This is the turning output of a small robot's elbow. The forearm hangs from its lower face, and a reducer drives it from above.

Origin: the lower face on the elbow's axis, z up; angles from the forearm's direction; mm.

- Forearm: recess 32 across, 3.5 deep; six M4 screws on a 22 circle from 30°, reaching 7 in; two 3 mm pins at 0° and 180° on the same circle, 4 into each part.
- Shaft seal: for 32, lying from z 8 to 12.
- Bearing: inner ring 25 bore, 32.2 outside, from z 20 to 28, on a 0.2 shim.
- Clamping disc of the reducer: rests at z 26, enters the bearing's bore, and has six M4 screws on a 17 circle from 0° and two 3 mm pins on an 18.5 circle at 90° and 270°, 5.3 deep. The pins also key the reducer's cup: hub and disc get their pin holes as one, through those of their own cup, and the three stay a set.
- Peak torque 18 N m, tilting moment 52 N m.
- Yearly need: 1,000.

One solid turned piece in C45 does all the jobs: pilot, seal track, bearing seat and two bolted faces. It needs no bore, as nothing passes through the axis.

The lower 18.5 is one diameter, 31.98, which serves as both the forearm's pilot and the seal's track. Above it a shoulder of 29 carries the shim and the bearing's inner ring, and stays inside that ring's 32.2. The seat is 25.01, for a tight fit.

The top ends at z 26, 2 short of the bearing's end, so that the disc can bear on the ring as well as on the hub.

At 4 kN each and a friction of 0.1, the forearm's screws hold 6 x 4,000 x 0.1 x 0.011 = 26 N m, against 18. All M4 threads are 8.5 deep, and the length of 26 keeps the drill points from the two ends apart.

The part in build123d (millimetres):

```python
"""Output hub. Here z = 0 lies 18.5 above the lower face, from which the brief measures."""

import math
from functools import cache
from typing import NamedTuple
from build123d import *

PITCH = {2.5: 0.45, 3: 0.5, 4: 0.7, 5: 0.8, 6: 1}
LEAD_IN = 0.3
DOWEL = (3, 8)
SPIGOT_H = 1.5
SHIM_T = 0.2  # a shim under each ring of the roller bearing is chosen so that the ring is clamped by 0.01 to 0.02 when its screws are home
HUB_FACE, PILOT_H = -18.5, 3.5
CLAMP_RING_T = 4.5
CUP_SCREW = 4
CUP_PIN = (3, 12)
MOUNT_RISE = 8.5


class Unit(NamedTuple):
    """A strain wave cup set on a crossed roller bearing."""
    d: float  # of the housing
    bore: float  # on both sides of the bearing's outer ring
    screw: float  # eight hold the housing and clamp that ring
    bolt_r: float
    bearing: tuple  # bore, outside, width
    rollers: tuple  # pitch circle, diameter
    seal: tuple
    hub_shoulder_d: float
    hub_screw: float
    hub_bolt_r: float
    cup_z: float
    cup_boss: tuple  # diameter, thickness
    cup_pcd: float
    cup_pin_pcd: float
    teeth_d: float
    spline_z: tuple
    spline_d: float
    spline_pcd: float
    spline_screws: int
    cable_r: float  # where the trunk cable swings round it

    @property
    def hub_top(self):
        return self.cup_z - CLAMP_RING_T

    @property
    def motor_z(self):
        return self.spline_z[1] + MOUNT_RISE


UNITS = SHOULDER_UNIT, ELBOW_UNIT = (
    Unit(d=72, bore=46, screw=4, bolt_r=31.5, bearing=(30, 55, 10), rollers=(42.1, 3.8), seal=(40, 50, 4), hub_shoulder_d=36.5, hub_screw=5, hub_bolt_r=14.5,
         cup_z=14, cup_boss=(27.2, 3), cup_pcd=19, cup_pin_pcd=21.5, teeth_d=43.18, spline_z=(35.5, 42), spline_d=60, spline_pcd=54, spline_screws=12, cable_r=42),  # set 17
    Unit(d=60, bore=37, screw=3, bolt_r=25, bearing=(25, 41, 8), rollers=(32.7, 3), seal=(32, 42, 4), hub_shoulder_d=29, hub_screw=4, hub_bolt_r=11,
         cup_z=12, cup_boss=(23, 2.4), cup_pcd=17, cup_pin_pcd=18.5, teeth_d=35.56, spline_z=(30.5, 36.5), spline_d=50, spline_pcd=44, spline_screws=6, cable_r=33.5))  # set 14
HUB_DECK_T = 10.5
UP = (0, 0, 1)
DOWN = (0, 0, -1)
AHEAD = (1, 0, 0)
LEFT = (0, 1, 0)


def spot(x, y, z, way=UP):
    """A place whose z axis points out of the hole."""
    return Location(Plane((x, y, z), x_dir=LEFT if way[0] else AHEAD, z_dir=way))


def spots(points, z, way=UP):
    return [spot(x, y, z, way) for x, y in points]


def circle_of(r, count, start=0, x=0):
    return [(x + r * math.cos(a := math.radians(start + 360 * k / count)), r * math.sin(a)) for k in range(count)]


def sunk(places, depth):
    return [p * Pos(0, 0, -depth) for p in places]


HUB_SCREWS = {u: spots(circle_of(u.hub_bolt_r, 6, 30), HUB_FACE + PILOT_H - HUB_DECK_T, DOWN) for u in UNITS}
HUB_DOWELS = {u: circle_of(u.hub_bolt_r, 2) for u in UNITS}
CUP_SCREWS = {u: spots(circle_of(u.cup_pcd / 2, 6), u.cup_z + u.cup_boss[1]) for u in UNITS}
CUP_PINS = {u: circle_of(u.cup_pin_pcd / 2, 2, 90) for u in UNITS}


def outline(points, plane=Plane.XZ):
    with BuildSketch(plane) as sketch:
        Polygon(*points, align=None)
    return sketch.sketch


def turn(points, mode=Mode.ADD):
    """Revolves a profile of (radius, z) about z."""
    revolve(outline(points), Axis.Z, mode=mode)


@cache
def revolved(*points):
    with BuildPart() as solid:
        turn(points)
    return solid.part


def pattern(tool, places, mode=Mode.SUBTRACT):
    with Locations(*places):
        add(tool, mode=mode)


def drill_point(d, depth):
    return (d / 2, -depth), (0, -depth - 0.3 * d)


def drilled(d, depth, places, blind=False):
    pattern(revolved((0, 0), (d / 2, 0), *(drill_point(d, depth) if blind else ((d / 2, -depth), (0, -depth)))), places)


def tapped(size, depth, places, pitches=3):
    """A blind thread, drilled so many pitches deeper."""
    core = size - PITCH[size]
    pattern(revolved((0, 0), (size / 2, 0), (size / 2, -depth), (core / 2, -depth), *drill_point(core, depth + pitches * PITCH[size])), places)


def dowel_holes(places, d=DOWEL[0]):
    drilled(d, DOWEL[1] / 2 + 0.8, places, blind=True)


unit = ELBOW_UNIT

land, seat, top, shoulder = unit.seal[0] / 2 - 0.01, unit.bearing[0] / 2 + 0.005, unit.hub_top, unit.hub_shoulder_d / 2
with BuildPart() as hub:
    turn([(0, HUB_FACE), (land - 0.5, HUB_FACE), (land, HUB_FACE + 1), (land, 0), (shoulder, 0), (shoulder, SPIGOT_H - SHIM_T), (seat, SPIGOT_H - SHIM_T),
          (seat, top - LEAD_IN), (seat - LEAD_IN, top), (0, top)])
    tapped(unit.hub_screw, 2 * unit.hub_screw + 0.5, sunk(HUB_SCREWS[unit], HUB_DECK_T - PILOT_H))
    dowel_holes(spots(HUB_DOWELS[unit], HUB_FACE, DOWN))
    tapped(CUP_SCREW, 8.5, sunk(CUP_SCREWS[unit], unit.cup_z + unit.cup_boss[1] - top))
    drilled(CUP_PIN[0], CUP_PIN[1] / 2, spots(CUP_PINS[unit], top), blind=True)

result = hub.part
```
